This frame (30,000 a year) ties a spraying drone's two front rotor arms to its two side beams and front legs; x runs from the middle plane, y rearward, z up from the beams' mid-height. The 36 x 80 mm beams start at (±165, 66), with M5 threads at x = ±165 ±8.5, y = 76 and 100; hinge seats with a 96 x 78 mm foot centre on (±184, -13, 9), face 32° forward of sideways and 7° up, are rolled 20° with their tops rearward, and take M6 screws at ±19 x ±21 round a 25 mm cable hole; leg sockets bolt up to z = -40 with M5 at (±142, -56), (±194, 47.5) and (±106, 13). Spring pins of 6 mm locate the joints: through the roof into the beams at (±165, 88), and up through the leg sockets into the frame at (±129, 40). A circuit board stands ahead of y = -62 on M3 screws at x = 0 and ±113, z = -8 and 30, its leads come from behind, nose covers take M4 screws from above at (±112, -46) and from below at (±66, 0) and (±113, -56.5), a load cell on the roof takes M4 screws at (-44, -9) and (-32, -9) and sends its lead down a 7 mm hole at (-54, -9), and each seat brings 336 N m at peak lift.

The arms' bending has to cross from seat to seat, so the frame is a shallow box: a 4 mm roof on the beams, and walls 84 mm deep overall. Across the aircraft each seat brings 336 x cos 32° = 285 N m. The 6 mm rear cross wall alone would carry it at 285,000 / (6 x 84² / 6) = 40 MPa, and the 4.5 mm front wall and the roof help.

Aluminium A380 is die-cast, then drilled and tapped. The box is open below, so its inside leaves the die in one pull, and the leg sockets' flanges close its corners. Most walls are 3.5 mm. The seat pads are 7 mm, and their 7° tilt serves as their draft. Screw bosses run from the open rim up to the roof.

Two windows, 52 x 17 mm, let the leads into the nose and need slides in the die. They stop 10 mm above the rim, because the wall's lower edge works hardest in bending. The beams' mouths shut off at 3°.

The part in CadQuery (millimetres):

```python
"""Front frame."""

import math
import cadquery as cq

Z = cq.Vector(0, 0, 1)
BOTH = (1, -1)
PITCH = {4: 0.7, 5: 0.8}  # ISO 261 threads: coarse to M8
DRAFT, SHUT_OFF = 1, 3  # of walls; of edges where a die's halves shut on each other
FRONT_MOTOR, FRONT_SWEEP, FRONT_RISE, FRONT_CANT = (855, -715, 520), -33, 0.6, -10
ARM_LENGTH = 735
DECK_ORIGIN, DECK_SLOPE = (0, -265, 505), 12
SEAT_BACK = -65
SEAT_BOLTS = [(y, z) for y in (-19, 19) for z in (-21, 21)]
FRAME_WAY_D = 25
BEAM_X = 165
BEAM_HALF = 40
BEAM_PINS = [(BEAM_X, 88)]
FRAME_PINS = [(129, 40)]
FRAME_PIN_D = 6
BEAM_SCREWS = [(pin_x + x, pin_y + y) for pin_x, pin_y in BEAM_PINS for x in (-8.5, 8.5) for y in (-12, 12)]
FRAME_WALL, FRAME_PLATE, FRAME_PAD, FRAME_FRONT = 3.5, 4, 7, -62
FRAME_HALF = BEAM_HALF + FRAME_PLATE
FRONT_COLUMNS = [(142, -56), (194, 47.5), (106, 13)]
BELLY_COLUMNS = [(66, 0), (113, -56.5)]
NOSE_SCREWS = [(112, -46)]
NOSE_WINDOW = (40, 92, -30, -13)
CROSS_WALLS = (4.5, 6)
LOAD_CELL_FRONT = -9
LOAD_CELL_SCREWS = (-44, -32)
LOAD_CELL_LEAD = -54
MAIN_BOARD_Z = 37
MAIN_BOARD_HOLES = [(x, y) for x in (-113, 0, 113) for y in (-45, -7)]


def sin(degrees):
    return math.sin(math.radians(degrees))


def cos(degrees):
    return math.cos(math.radians(degrees))


def tan(degrees):
    return math.tan(math.radians(degrees))


DECK = cq.Location(DECK_ORIGIN, (1, 0, 0), DECK_SLOPE)
LEVEL = DECK.inverse  # the level frame, seen from the deck
BULKHEAD = cq.Location((0, FRAME_FRONT, -BEAM_HALF), (1, 0, 0), 90 - DRAFT) * cq.Location((0, BEAM_HALF + MAIN_BOARD_Z, 0))  # the front frame's face


def seat_at(side):
    """The plane of an arm's hinge seat, its normal along the arm."""
    motor = cq.Vector(side * FRONT_MOTOR[0], FRONT_MOTOR[1], FRONT_MOTOR[2])
    along = cq.Vector(side * cos(FRONT_SWEEP) * cos(FRONT_RISE), sin(FRONT_SWEEP) * cos(FRONT_RISE), sin(FRONT_RISE))
    stow = cq.Vector(-side * sin(FRONT_SWEEP), cos(FRONT_SWEEP), 0)
    up = along.cross(stow) * side
    seat = cq.Plane(motor - along * (ARM_LENGTH - SEAT_BACK), stow * cos(FRONT_CANT) + up * sin(FRONT_CANT), along)
    return cq.Plane(LEVEL * cq.Location(seat))


def rect(a0, a1, b0, b1):
    return [(a0, b0), (a1, b0), (a1, b1), (a0, b1)]


def left_and_right(half):
    return [*half, *((-p[0], *p[1:]) for p in reversed(half))]


def circle_of(count, radius, start=0):
    return [(radius * cos(start + 360 * k / count), radius * sin(start + 360 * k / count)) for k in range(count)]


def corner(before, at, after, radius):
    """Start, middle and end of the arc that rounds a corner."""
    u, v = (before - at).normalized(), (after - at).normalized()
    half = math.acos(u.dot(v)) / 2
    return at + u * (radius / math.tan(half)), at + (u + v).normalized() * (radius / math.sin(half) - radius), at + v * (radius / math.tan(half))


def sketch(points, plane, height, r, insets, least_r=0.3):
    """The wire of a counterclockwise polygon, its corners rounded by r (or by a point's third number), its sides moved in by insets."""
    n, flat = len(points), [cq.Vector(p[0], p[1], 0) for p in points]
    normals = [Z.cross(flat[(k + 1) % n] - flat[k]).normalized() for k in range(n)]
    moved, radii = [], []
    for k in range(n):
        a, b, da, db = normals[k - 1], normals[k], insets[k - 1], insets[k]
        bend, radius = a.cross(b).z, points[k][2] if len(points[k]) > 2 else r
        moved.append(flat[k] + cq.Vector(da * b.y - db * a.y, db * a.x - da * b.x, 0) * (1 / bend))
        radii.append(radius and max(radius - min(da, db) * math.copysign(1, bend), least_r))
    arcs = [corner(moved[k - 1], moved[k], moved[(k + 1) % n], radii[k]) if radii[k] else (moved[k],) for k in range(n)]
    outline = cq.Workplane(plane).workplane(offset=height).moveTo(arcs[-1][-1].x, arcs[-1][-1].y)
    for arc in arcs:
        outline = outline.lineTo(arc[0].x, arc[0].y)
        if len(arc) == 3:
            outline = outline.threePointArc((arc[1].x, arc[1].y), (arc[2].x, arc[2].y))
    return outline.close().val()


def block(points, start, end, r=0, draft=0, inset=0, plane="XY"):
    """A sketch drawn from start to end along a plane's normal, leaning in by the draft (draft and inset: one number, or one a side)."""
    insets, drafts = (v if isinstance(v, list) else [v] * len(points) for v in (inset, draft))
    far = [i + abs(end - start) * tan(d) for i, d in zip(insets, drafts)]
    wires = [sketch(points, plane, h, r, i) for h, i in ((start, insets), (end, far))]
    return cq.Workplane(obj=cq.Solid.makeLoft(wires, True))


SEATS = [seat_at(side) for side in BOTH]


def frame_skin(share=0):
    """The frame's outside (share 0) or its room (1), open below."""
    at, n = SEATS[0].origin, SEATS[0].zDir
    lean = abs(math.degrees(math.asin(n.z)))
    drop = n.z * (-BEAM_HALF - at.z)
    half = [(at.x - (n.y * (FRAME_FRONT - at.y) + drop) / n.x, FRAME_FRONT), (217, at.y - (n.x * (217 - at.x) + drop) / n.y),
            (189, 62), (189, 125), (141, 125), (141, 66), (92, 5, 40)]
    walls = [FRAME_WALL] * 14
    walls[5] = walls[7] = walls[13] = CROSS_WALLS[0]
    walls[6] = CROSS_WALLS[1]
    drafts = [DRAFT] * 14
    for k in (0, 12):  # the hinge seats' pads
        walls[k], drafts[k] = FRAME_PAD / cos(lean), lean
    return block(left_and_right(half), -BEAM_HALF, FRAME_HALF - share * FRAME_PLATE, r=6, draft=drafts, inset=[share * w for w in walls])


part = frame_skin().cut(frame_skin(1))
part = part.cut(block(rect(-250, 250, 110, 150), -BEAM_HALF, 50, draft=-SHUT_OFF))

# Bosses that run from the frame's open rim to its plate.
skin = frame_skin(0.2)
for spots, screw in ((FRONT_COLUMNS, 5), (BELLY_COLUMNS, 4), (FRAME_PINS, FRAME_PIN_D)):
    boss = block(circle_of(8, screw / 2 + 2.2, 22.5), -BEAM_HALF, BEAM_HALF * 1.02, draft=-0.52)
    for x, y in left_and_right(spots):
        part = part.union(boss.translate((x, y, 0)).intersect(skin))

part = part.union(block(rect(-3, 3, FRAME_FRONT + 2, FRAME_FRONT + 6.5), -BEAM_HALF, BEAM_HALF + 1, r=1, draft=[0, -DRAFT, -DRAFT, -DRAFT]))
for x in (-76, -16, 16, 76):
    part = part.union(block(rect(x - 1.8, x + 1.8, FRAME_FRONT + 3, 2), BEAM_HALF + 1, 26, draft=2))
load_cell_spots = [(x, LOAD_CELL_FRONT) for x in LOAD_CELL_SCREWS]
plate_screws = left_and_right(NOSE_SCREWS) + load_cell_spots
for x, y in plate_screws:
    part = part.union(cq.Workplane(obj=cq.Solid.makeCone(4.5, 4.5 - 5 * tan(3), 5, cq.Vector(x, y, BEAM_HALF + 1), cq.Vector(0, 0, -1))))

# The leads' ways into the nose; the wall's edge under them carries the arms' bending.
near, far, low, high = NOSE_WINDOW
for x0, x1 in ((near, far), (-far, -near)):
    part = part.cut(block(rect(x0, x1, low, high), -FRAME_FRONT - 8, -FRAME_FRONT + 1, r=8, draft=-2, plane="XZ"))

for seat in SEATS:
    for spots, d in (([(0, 0)], FRAME_WAY_D), (SEAT_BOLTS, 6.6)):
        part = part.cut(cq.Workplane(seat).workplane(offset=0.5).pushPoints(spots).circle(d / 2).extrude(-(FRAME_PAD + 1.5)))

for spots, d, depth in (
    (left_and_right(BEAM_SCREWS), 5.5, 5),
    (left_and_right(BEAM_PINS), FRAME_PIN_D, 5),
    (plate_screws, 4, 9),
    ([(LOAD_CELL_LEAD, LOAD_CELL_FRONT)], 7, 5),
):
    part = part.cut(cq.Workplane("XY", origin=(0, 0, FRAME_HALF)).pushPoints(spots).circle(d / 2).extrude(-depth))

# Blind holes from the rim: thread, then core.
for spots, d, depth in ((FRONT_COLUMNS, 5, 13), (BELLY_COLUMNS, 4, 10)):
    for radius, length in ((d / 2, depth), (d / 2 - PITCH[d] / 2, depth + 3 * PITCH[d])):
        part = part.cut(cq.Workplane("XY", origin=(0, 0, -BEAM_HALF)).pushPoints(left_and_right(spots)).circle(radius).extrude(length))

# Pointed holes for the frame's pins.
part = part.cut(cq.Workplane("XY", origin=(0, 0, -BEAM_HALF)).pushPoints(left_and_right(FRAME_PINS)).circle(FRAME_PIN_D / 2).extrude(10))
for x, y in left_and_right(FRAME_PINS):
    part = part.cut(cq.Workplane(obj=cq.Solid.makeCone(FRAME_PIN_D / 2, 0, 0.3 * FRAME_PIN_D, cq.Vector(x, y, -BEAM_HALF + 10), Z)))

part = part.cut(cq.Workplane(cq.Plane(BULKHEAD)).workplane(offset=0.5).pushPoints(MAIN_BOARD_HOLES).circle(1.5).extrude(-11))

result = part
```
